Three crank pins carry a shaker's drive plate round, and this part ties the plate to the ball bearing on each pin. The bearing is a 608: 22 mm outside, 7 mm wide, its top face level with the plate's underside, which is the datum. The plate is 3 mm steel with a 19 mm hole over the pin and three 5 mm holes on a 32 mm circle for M4 x 12 screws from above. Below, a crank collar turns 11 mm under the datum, and a shoulder 11 mm across rises from it to the bearing's inner ring. The load is 101 N sideways, turning with the crank at 500 rpm, and up to 60 N upward from the plate. The parts run warm. 4,500 are used a year.

The sideways load turns with the crank, so it travels round the outer ring, which would creep in a loose seat. I bore the seat 0.018 mm under 22 mm, an N7 fit, because aluminium grows more than the steel bearing as it warms.

The seat is 7 mm deep, so the plate closes it. Below, a 2.5 mm lip with a 19 mm bore catches the outer ring when the plate is pulled up, and clears the 11 mm shoulder. The total height of 9.5 mm leaves 1.5 mm above the turning collar.

The three M4 threads run right through. An M4 x 12 screw passes the 3 mm plate and engages for 9 mm. On their 32 mm circle the threads leave 3 mm of wall to the seat and 2 mm to the 40 mm outside.

Seat and lip are turned in one clamping, from bar of the finished outside diameter.

The model, in OpenSCAD:

```openscad
// Bearing cup. z = 0 is the floor of the seat, 7 mm below the plate's underside; z points up to the plate.

$fn = 96;

pin_bearing = [8, 22, 7];
cup_tight = 0.018;  // N7, as the aluminium cups grow more with heat than their bearings
cup_d = 40;
cup_lip = 2.5;
cup_clear = 19;
cup_pcd = 32;
eps = 0.01;

function polar(radius, angle) = [radius * cos(angle), radius * sin(angle)];

function bolt_circle(diameter) = [for (k = [0:2]) polar(diameter / 2, 90 + 120 * k)];

module rod(diameter, low, high, at = [[0, 0]]) {
    for (p = at)
        translate([p[0], p[1], low])
            cylinder(d = diameter, h = high - low);
}

seat = pin_bearing[1];
depth = pin_bearing[2];

difference() {
    rod(cup_d, -cup_lip, depth);
    rod(cup_clear, -cup_lip - eps, eps);
    rod(seat - cup_tight, 0, depth + eps);  // N7
    rod(4, -cup_lip - eps, depth + eps, bolt_circle(cup_pcd));
}
```
